The metal body of a motor's power socket, into which an existing cable plug locks by hand. Depths are from the socket's mouth. Seen from behind, angles start at the right, 90° is up, and the ring locks toward rising angles.

- Plug nose for a 45 mm bore, 14 mm deep, with keys that slide in keyways 1.2 mm deep with 1.5 mm corner radii: 6.5 mm wide at 90°, 3.5 mm at -8°, -50°, 188° and 230°.
- Plug ring runs over Ø52, with three evenly spaced, round-ended pins that slide in half-round grooves 2.5 mm wide. Each pin sinks to 18.3 mm in 162° of turn, then springs back 0.6 mm by 170°.
- Contact insert: Ø44.8 collar bearing at 17 mm depth, Ø40.8 tail behind it, a lug in the 90° key's path.
- Contact carrier: screwed to the insert from behind, its Ø43.4 flange bearing on the shell's end at 38 mm.
- Connection box: bore 45 H7, 16.5 mm long, its face at 22 mm. Ø4 cross-dowel from below at 30 mm.
- The shell earths the plug's body. Coolant spray.

Quantity: 2,000 a year.

Every fit here is round except the keys and the locking path, so I turn the shell from 6061 tube and mill the rest. Nickel plating keeps the surface conductive and resists wear from the plug's ring.

- The body is Ø52 x 22 mm. Behind it a spigot of Ø45.06 js7 x 16 mm presses into the box with 0.02 to 0.07 mm, with a film of sealant against the coolant. The dowel stops it from turning; its hole is reamed through box and spigot after pressing.
- The 45 mm mouth ends at 17 mm on a shoulder down to Ø41. The insert's collar bears there, and its tail passes through.
- Five keyways let the plug in one way only. The 90° one also holds the insert's lug.
- Three ramps are cut with a 2.5 mm ball mill. Each passes a crest into a 0.6 mm pocket, so vibration cannot unwind the ring.

The wall is thinnest where a ramp crosses a keyway: 3.5 - 1.2 - 1.25, or about 1 mm. The ramps also need a fourth axis, which turns the shell while the mill feeds.

CAD program (CadQuery, mm):

```python
"""Socket shell."""

import math
import cadquery as cq

LEAD_IN = 0.5
DOWEL_D, DOWEL_FIT = 4, 0.03  # ISO 2338, in holes reamed under size
SHELL_D, SHELL_L, SHELL_BORE, SHELL_MOUTH_L = 52, 22, 45, 17
SHELL_SPIGOT_D, SHELL_SPIGOT_L, SHELL_FIT = 45, 16, 0.06
SHELL_DOWEL_Z, SHELL_DOWEL_L = 30, 6  # from below, through the box and the spigot
BAYONETS, BAYONET_START, BAYONET_W = 3, 10, 2.5  # ramps for the pins of the plug's ring
BAYONET_RAMP = [(-8, -2), (0, 0), (30, 6.5), (60, 10.5), (90, 13), (120, 15.3), (150, 17.5), (162, 18.3), (170, 17.7)]  # angle and depth: over a crest into a pocket
KEYWAYS, KEYWAY_DEPTH, KEYWAY_CORNER = {90: 6.5, -8: 3.5, -50: 3.5, 188: 3.5, 230: 3.5}, 1.2, 1.5  # angle and width: the plug enters one way only
INSERT_TAIL_D = 41

SHELL_END = SHELL_L + SHELL_SPIGOT_L


def shell_corners():
    rim, neck, mouth, seat, e = SHELL_D / 2, (SHELL_SPIGOT_D + SHELL_FIT) / 2, SHELL_BORE / 2, INSERT_TAIL_D / 2, LEAD_IN
    return [(mouth + e, 0), (rim - e, 0), (rim, e), (rim, SHELL_L), (neck, SHELL_L), (neck, SHELL_END - 1), (neck - e, SHELL_END),
            (seat, SHELL_END), (seat, SHELL_MOUTH_L + 0.3), (seat + 0.3, SHELL_MOUTH_L), (mouth, SHELL_MOUTH_L), (mouth, e)]


def bayonet_path():
    """The middle of the first ramp, on the shell's skin."""
    r = SHELL_D / 2
    flat = cq.Edge.makeSpline([cq.Vector(math.radians(angle) * r, depth, 0) for angle, depth in BAYONET_RAMP])
    points = []
    for p in flat.positions([k / 60 for k in range(61)]):
        angle = math.radians(BAYONET_START) + p.x / r
        points.append(cq.Vector(r * math.cos(angle), r * math.sin(angle), p.y))
    return cq.Edge.makeSpline(points)


def station(path, t):
    """The plane across the path at t, with x pointing outward."""
    tangent = path.tangentAt(t)
    return cq.Plane(origin=path.positionAt(t), xDir=tangent.cross(cq.Vector(0, 0, 1)), normal=tangent)


path = bayonet_path()
stations = [station(path, k / 40) for k in range(41)]
sections = [cq.Workplane(plane).circle(BAYONET_W / 2).val() for plane in stations]
ramp_end = cq.Workplane(stations[-1]).sphere(BAYONET_W / 2, angle1=0, angle2=90)
ramp = cq.Workplane(obj=cq.Solid.makeLoft(sections)).union(ramp_end)

shell = cq.Workplane("XZ").polyline(shell_corners()).close().revolve(360, (0, 0, 0), (0, 1, 0))

for k in range(BAYONETS):
    shell = shell.cut(ramp.rotate((0, 0, 0), (0, 0, 1), k * 360 / BAYONETS))

for angle, width in KEYWAYS.items():
    keyway = (
        cq.Workplane("XY")
        .box(6, width, SHELL_MOUTH_L, centered=(True, True, False))
        .edges("|Z")
        .fillet(KEYWAY_CORNER)
        .translate((SHELL_BORE / 2 + KEYWAY_DEPTH - 3, 0, 0))
        .rotate((0, 0, 0), (0, 0, 1), angle)
    )
    shell = shell.cut(keyway)

dowel_hole = (
    cq.Workplane("XZ", origin=(0, -INSERT_TAIL_D / 2, SHELL_DOWEL_Z))
    .circle((DOWEL_D - DOWEL_FIT) / 2)
    .extrude(SHELL_DOWEL_L, both=True)
)  # in the socket
shell = shell.cut(dowel_hole)

result = shell
```
